A sack gripper has to come off a robot's wrist in one piece, without disturbing the wrist. This part stays on the wrist, and the gripper hangs from it.
- Above: a tool flange to ISO 9409-1-100-6-M8, with a 125 mm rim, six M8 threads on a 100 mm circle, and an 8 mm dowel 50 mm from the axis.
- Over that flange is a gearbox 130 mm across, so screws and keys must pass outside it.
- Below: the gripper's flat aluminium top plate, 300 x 254 mm and 16 mm thick, with six 15 mm holes through it on a 100 mm circle, in line with the flange's threads.
- Load: 100 kg hanging, with 0.3 kN m of tipping while slewing.
- The gripper must go back in the same position, so that taught points still hold.
- Washed-down, dusty plant.
- 120 a year.

Two bolt circles solve it. The inner six holes, on 100 mm, hold the plate to the flange from below; their screw heads sit in the 15 mm holes of the gripper's plate. The outer six, on 168 mm, take the gripper's screws from above; an M8 head there clears the gearbox by 12 mm. The disc is 190 mm across to hold that circle.

A 125.1 mm recess, 2.5 mm deep, centres it on the flange's rim, and an 8 mm hole fits the flange's dowel. Two more pin holes on the 168 mm circle bring the gripper back to its place.

Tipping and weight pull the worst outer screw with about 1.4 kN, 34 mm outside the circle of the inner screws, which hold the plate up. The 9.5 mm plate is 7 mm thick in the recess, with 43 mm of width for each screw between the inner holes, but only 35 mm where the hole for the flange's dowel lies between them, which makes about 160 MPa there in S235, some two thirds of its yield. It is laser-cut, then recessed and reamed. Zinc plating suits the wet and keeps the seats to size better than paint.

The model, in CadQuery:

```python
"""Tool adapter. Stays on the flange. The gripper hangs from its rim by screws from above, and comes off whole."""

import math
import cadquery as cq


def cos(degrees):
    return math.cos(math.radians(degrees))


def sin(degrees):
    return math.sin(math.radians(degrees))


def circle_of(count, across, first=0):
    angles = [first + 360 * k / count for k in range(count)]
    return [(across / 2 * cos(a), across / 2 * sin(a)) for a in angles]


PLATE_10 = 9.53
CLEAR = {3: 3.4, 4: 4.5, 5: 5.5, 6: 6.6, 8: 9, 10: 11, 12: 13.5}
LEAD_IN = 0.5
PILOT_PLAY = 0.1
FLANGE_D = 125
FLANGE_SUNK = 2.5
FLANGE_SCREWS = circle_of(6, 100)
FLANGE_DOWEL = (0, 50)
ADAPTER_D, ADAPTER_HOLE, ADAPTER_SCREWS, ADAPTER_DOWELS = 190, 70, circle_of(6, 168, 30), circle_of(2, 168)

t = PLATE_10
adapter = (
    cq.Workplane("XY")
    .circle(ADAPTER_D / 2)
    .extrude(t)
    .faces(">Z")
    .workplane()
    .cboreHole(ADAPTER_HOLE, FLANGE_D + PILOT_PLAY, FLANGE_SUNK)
    .faces(">Z")
    .edges(cq.selectors.RadiusNthSelector(0))
    .chamfer(LEAD_IN)
    .faces(">Z")
    .workplane(origin=(0, 0, t))
    .pushPoints(FLANGE_SCREWS + ADAPTER_SCREWS)
    .hole(CLEAR[8])
    .faces(">Z")
    .workplane(origin=(0, 0, t))
    .pushPoints([FLANGE_DOWEL, *ADAPTER_DOWELS])
    .hole(8)
)

result = adapter
```
